Lower half of a slide-in battery case for an indoor drone. The user pulls the pack out at the tail by hand. Datum: the middle of the pack's front end, at half height; mm.

- Bay: 19.7 wide and 10.4 high. The pack ends 48.5 behind the datum, and the hull's tail is at 51.4.
- A sprung barb with a 45° face rises from the bay's floor and bears on the pack's lower rear edge. It lets go at about 9 N.
- Contents: a cell 17 × 40 × 7.5; ahead of it a protection board 16 × 0.8 × 6.4, soldered to a socket 6.4 wide, 4.4 long and 3.6 high that faces forward.
- Plugging in must not push on the cell.
- A lid closes it for good at half height, with two 1.0 locating pins at ±7.7, 2.0 from the front.
- The case must resist fire. 30,000 a year.

Fire resistance and a permanent joint point to flame-retardant ABS, moulded, and welded to its lid with ultrasound.

The outside is 19.4 mm wide and the tray 5.1 mm deep, half of a 10.2 mm pack, so the bay leaves 0.15 mm each side and 0.2 mm in height. Walls of 1.05 mm leave just enough width for the 17 mm cell.

Lips in front of the socket keep it from being drawn out with the plug. A rib behind the protection board takes the push of plugging in, so the cell does not. Two 1.2 mm holes receive the lid's pins.

A 0.4 mm chamfer on the bottom edge leads the pack into the bay. The barb's 45° face bears on the rear edge.

The grip is 12 mm wide and reaches 9 mm behind the case, 6 mm past the tail. Lips above and below stop thumb and finger from slipping at 9 N.

The model, in CadQuery:

```python
"""Battery tray."""

import math
import cadquery as cq

DRAFT = 1
PLAY = 0.2  # between moulded faces that run or slip
BATTERY_L = 48.5
BATTERY_W = 19.4
BATTERY_H = 10.2
CASE_WALL = 1.05
CASE_CHAMFER = 0.4
GRIP_L, GRIP_W, GRIP_T, GRIP_LIP = 9, 12, 1.2, 1.2
PROTECTION_BOARD = (16, 0.8, 6.4)
CASE_PINS = [(side * 7.7, 2.0) for side in (1, -1)]
POWER_PLUG = (6.4, 4.4, 3.6)
SOCKET_LIP = 0.8
PROTECTION_Y = SOCKET_LIP + POWER_PLUG[1]


def pin(d, z0, z1, at=(0, 0), draft=DRAFT):
    """A boss or a core pin of diameter d at z0, narrowing toward z1."""
    height = abs(z1 - z0)
    tip = d / 2 - height * math.tan(math.radians(draft))
    return cq.Workplane(obj=cq.Solid.makeCone(d / 2, tip, height, cq.Vector(*at, z0), cq.Vector(0, 0, z1 - z0)))


def pad(x0, x1, y0, y1, z0, z1, draft=DRAFT):
    """A rectangular rib or pocket, narrowing from z0 toward z1."""
    block = (
        cq.Workplane("XY")
        .moveTo((x0 + x1) / 2, (y0 + y1) / 2)
        .rect(x1 - x0, y1 - y0)
        .extrude(abs(z1 - z0), taper=draft)
    )
    if z1 < z0:
        block = block.mirror("XY")
    return block.translate((0, 0, z0))


def case_block(inset=0):
    """The upper half of the case as one solid, or the room inside it."""
    plan = cq.Sketch().rect(BATTERY_W - 2 * inset, BATTERY_L - 2 * inset).vertices().fillet(1.4 - inset).reset()
    block = (
        cq.Workplane("XY", origin=(0, BATTERY_L / 2, 0))
        .placeSketch(plan)
        .extrude(BATTERY_H / 2 - inset, taper=DRAFT)
    )
    if not inset:
        block = block.faces(">Z").edges().chamfer(CASE_CHAMFER)
    return block


def case_half():
    width, _, height = POWER_PLUG
    deep, high, behind = BATTERY_H / 2, (height + PLAY) / 2, PROTECTION_Y + PROTECTION_BOARD[1] + 0.05
    half = (
        case_block()
        .cut(case_block(CASE_WALL))
        .union(pad(-width / 2 - 1.2, width / 2 + 1.2, CASE_WALL - 0.5, PROTECTION_Y - 0.05, deep - 0.5, 0, 0.5))
        .union(pad(-2.4, 2.4, behind, behind + 1.15, deep - 0.5, 0, 0.5))  # takes the plug's push off the cell
    )
    for at in CASE_PINS:
        half = half.union(pin(3.2, deep, 0, at).intersect(case_block(CASE_WALL / 2)))
    return (
        half
        .cut(pad(-(width + PLAY) / 2, (width + PLAY) / 2, SOCKET_LIP - PLAY / 2, PROTECTION_Y, 0, high, 0))
        .cut(pad(0.5 - width / 2, width / 2 - 0.5, -1, 2, 0, high, 0))  # the lips beside it keep the socket in
        .cut(pad(-2.3, 2.3, CASE_WALL + 0.1, PROTECTION_Y, -0.1, deep - CASE_WALL, 0.5))
    )


def make_battery_tray():
    start, end = BATTERY_L - 0.5, BATTERY_L + GRIP_L
    grip = (  # the grip, with a lip for thumb and finger
        cq.Workplane("YZ")
        .polyline([
            (start, 0), (start, -GRIP_T - 0.8), (start + 3, -GRIP_T), (end - 1.6, -GRIP_T), (end - 1.1, -GRIP_T - GRIP_LIP),
            (end - 0.1, -GRIP_T - GRIP_LIP), (end, 0), (end - 0.1, GRIP_LIP), (end - 1.1, GRIP_LIP), (end - 1.6, 0),
        ])
        .close()
        .extrude(GRIP_W, both=True)
        .intersect(
            pad(-GRIP_W / 2, GRIP_W / 2, 0, 2 * end, 0, GRIP_W)
            .union(pad(-GRIP_W / 2, GRIP_W / 2, 0, 2 * end, 0, -GRIP_W))
        )
    )
    tray = case_half().mirror("XY").union(grip)
    for at in CASE_PINS:
        tray = tray.cut(pin(1.2, 0, -2.5, at))
    return tray


result = make_battery_tray()
```
